- Front support of a spin dryer's chamber: joins its bowl, which stands still round the spinning rotor, to two rubber mounts.
- Datum: where the rotor's axis meets the faceplate's front; x right, y rearward, z up. The axis falls 10° to the rear.
- Bowl: 316L shell, 300 mm outside, electropolished after welding. Along the axis, only 15 to 32 mm behind the datum is free for a joint, between the ring's studs and the heating blankets.
- Mounts: level tops at x ±115, y 23, z −172 mm, each tapped M6.
- Weight: at most half of a 49 kg head, 240 N.
- Imbalance at 2,800 rpm: 1.2 kg × 0.003 m × 293² = 309 N, acting 96 mm behind the datum. The rear support is 212 mm behind it, so this one takes 62%, 193 N.
- Warm, occasionally damp.
- 300 a year.

The support has to join a tilted round bowl to two level mounts. One 4 mm sheet does it with a single bend: the upright part stands square to the axis, and the foot is folded to 80° from it, so that it lies flat on the mounts.

The upright part is cut to the bowl's 300 mm circle and cradles about 100° of it. That gives a long weld on a thin shell instead of a few hard spots. It stands 24 to 28 mm behind the datum, clear of nuts and blankets.

The sheet is 270 mm wide and has two 7 mm holes for M6 screws, which leaves 1 mm to line up the mounts. Averaged over the width, the foot bends at the fold with (240 + 193) × 29 / (270 × 4² / 6) = 17 MPa.

It is 316L like the bowl, because both are welded and then electropolished as one piece. Laser cutting and bending need no special tooling at 300 a year.

The model, in build123d:

```python
"""Bowl saddle.

The origin is the brief's datum, but the axes lean with the rotor's: x right, y up and square to the axis, z forward along it.
AXIS_Y, AXIS_Z, MOUNT_Y and BED_TOP count from the housing's own origin, 68 behind the datum and 211 below it.
"""

import math
from build123d import *

UP = (Align.CENTER, Align.CENTER, Align.MIN)


def polar(r, angle):
    return r * math.cos(math.radians(angle)), r * math.sin(math.radians(angle))


PP_THICK = 15
TILT = 10
AXIS_Y, AXIS_Z = -68, 211  # where the rotor's axis leaves the faceplate
BED_T, MOUNT_H = 4, 20
BED_TOP = PP_THICK + BED_T
MOUNT_X, MOUNT_Y = (-115, 115), (-45, 148)
BOWL_D = 300
SADDLE_Z, LEG_T, LEG_HALF, LEG_FOOT = -24, 4, 135, 48


def outline(corners):
    """A sketch through corners (x, y) or (x, y, radius)."""
    if sum(a[0] * b[1] - b[0] * a[1] for a, b in zip(corners, [*corners[1:], corners[0]])) < 0:
        corners = corners[::-1]
    with BuildSketch() as sketch:
        Polygon(*[c[:2] for c in corners], align=None)
        for x, y, r in [c for c in corners if len(c) > 2 and c[2]]:
            fillet(sketch.vertices().sort_by_distance((x, y, 0))[0], r)
    return sketch.sketch


def folded(path, t, r):
    """The section of a bent sheet: one face follows path, the metal lies to its left, r is the inside radius."""
    points = [Vector(*p) for p in path]
    left = [Vector(0, 0, 1).cross(b - a).normalized() for a, b in zip(points, points[1:])]
    near, far = [], []
    for p, a, b in zip(points, [left[0], *left], [*left, left[-1]]):
        q, turn = p + (a + b) * (t / (1 + a.dot(b))), a.cross(b).Z
        radii = (0, 0) if abs(turn) < 1e-6 else (r + t, r) if turn > 0 else (r, r + t)
        near.append((p.X, p.Y, radii[0]))
        far.append((q.X, q.Y, radii[1]))
    return outline(near + far[::-1])


def drill(places, d, depth, along=(0, 0, -1), mode=Mode.SUBTRACT):
    with Locations(*[Plane(p, z_dir=along).location for p in places]):
        Cylinder(d / 2, depth, align=UP, mode=mode)


def point(frame, x=0, y=0, z=0):
    return tuple((frame * Pos(x, y, z)).position)


BOWL = Pos(0, AXIS_Y, AXIS_Z) * Rot(90 - TILT, 0, 0)


def leg(z, top, mount_y):
    """A sheet square to the rotor's axis, whose foot lies level on two rubber mounts."""
    seat = BED_TOP + MOUNT_H
    cos, sin = polar(1, TILT)
    heel = (seat - AXIS_Z - z * sin) / cos
    extrude(Plane.YZ * folded([(top, z), (heel, z), (heel + LEG_FOOT * sin, z - LEG_FOOT * cos)], LEG_T, LEG_T + 1), amount=LEG_HALF, both=True)
    drill([point(BOWL.inverse(), x, mount_y, seat) for x in MOUNT_X], 7, LEG_T, (0, cos, sin))


with BuildPart() as saddle:
    leg(SADDLE_Z, -95, MOUNT_Y[0])
    drill([(0, 0, SADDLE_Z)], BOWL_D, LEG_T)

result = saddle.part
```
